Datum, mm: x from the devices' face toward the free side, y back from the front end, z up from the board.
- Cools five power devices of a mains converter: 27.5 W together, in air at 40 °C that flows along y. Keep it near 80 °C.
- Devices press on the face x 0 with M3 screws at z 19, y 12, 33, 51, 69, 87. The screws go in 4.7 to 5.5 deep.
- The board, 1.6 thick, holds it with M3 × 6 screws from below at x 6.5, y 25 and 89.
- It is live. Copper of other mains circuits on the board reaches x −0.5; keep 2.5 from it at board level.
- Room: x to 23.4, y −4 to 99, z to 32.
- 30,000 a year.

Air along one axis and a constant section point to an extrusion: aluminium 6063-T6, sawn to 97, then drilled and tapped in a jig.

A web 5 thick spreads the heat and holds the devices' threads. Seven fins, 17 long and 1.3 thick at 4.5 pitch, give 7 × 2 × 17 × 97 = 23,000 mm². With an assumed 30 W/m²K that is 1.4 K/W, or 40 °C above the air: about 80 °C, to be tested.

The fins are placed so that z 19 falls midway between two of them. The screw holes break through there, and the longest screw's tip comes out in free air.

The web stops 5 above the board. Only a foot, 6 wide and starting at x 3.5, stands on it, so the live metal keeps 4 from the other copper. The foot is solid up to z 8.4 and takes 5.5 of thread; the screws use 4.4.

Top at z 30.9 and fin tips at x 22 stay inside the room.

The part in CadQuery (millimetres):

```python
"""Primary heat sink. Web and fins along the air; origin on the board, under the front end of its flat face."""

import cadquery as cq

M3 = 3
SINK_X, SINK_Y, SINK_WEB, FIN_L, FIN_T, FIN_PITCH, FINS = 70, (83, 180), 5, 17, 1.3, 4.5, 7
SINK_LIFT, FOOT_X, FOOT_W, FOOT_THREAD = 5, 6.5, 6, 5.5  # the sink stands on a foot that is set back 4 from the mains copper
SINK_FEET = [(SINK_X + FOOT_X, y) for y in (108, 172)]
DEVICE_Y = (95, 116, 134, 152, 170)
DEVICE_Z = 19


def sink_section(length):
    """The devices' screws come out between two fins."""
    fins = [DEVICE_Z + (2.5 - k) * FIN_PITCH for k in range(FINS)]
    return (
        cq.Workplane("XZ")
        .moveTo(0, SINK_LIFT)
        .rect(SINK_WEB, fins[0] + FIN_T / 2 - SINK_LIFT, centered=False)
        .extrude(-length)
        .moveTo(FOOT_X - FOOT_W / 2, 0)
        .rect(FOOT_W, fins[-2] + FIN_T / 2, centered=False)
        .extrude(-length)
        .pushPoints([(SINK_WEB + FIN_L / 2, z) for z in fins])
        .rect(FIN_L, FIN_T)
        .extrude(-length)
        .edges("|Y")
        .fillet(0.5)
    )


start, end = SINK_Y
device_holes = (
    cq.Workplane("YZ")
    .pushPoints([(y - start, DEVICE_Z) for y in DEVICE_Y])
    .circle(M3 / 2)
    .extrude(SINK_WEB + 1)
)
feet = cq.Workplane("XY").pushPoints([(FOOT_X, y - start) for _, y in SINK_FEET])

sink = (
    sink_section(end - start)
    .cut(device_holes)
    .cut(feet.circle(M3 / 2).extrude(FOOT_THREAD, combine=False))
    .cut(feet.circle(1.25).extrude(FOOT_THREAD + 1.5, combine=False))
)

result = sink
```
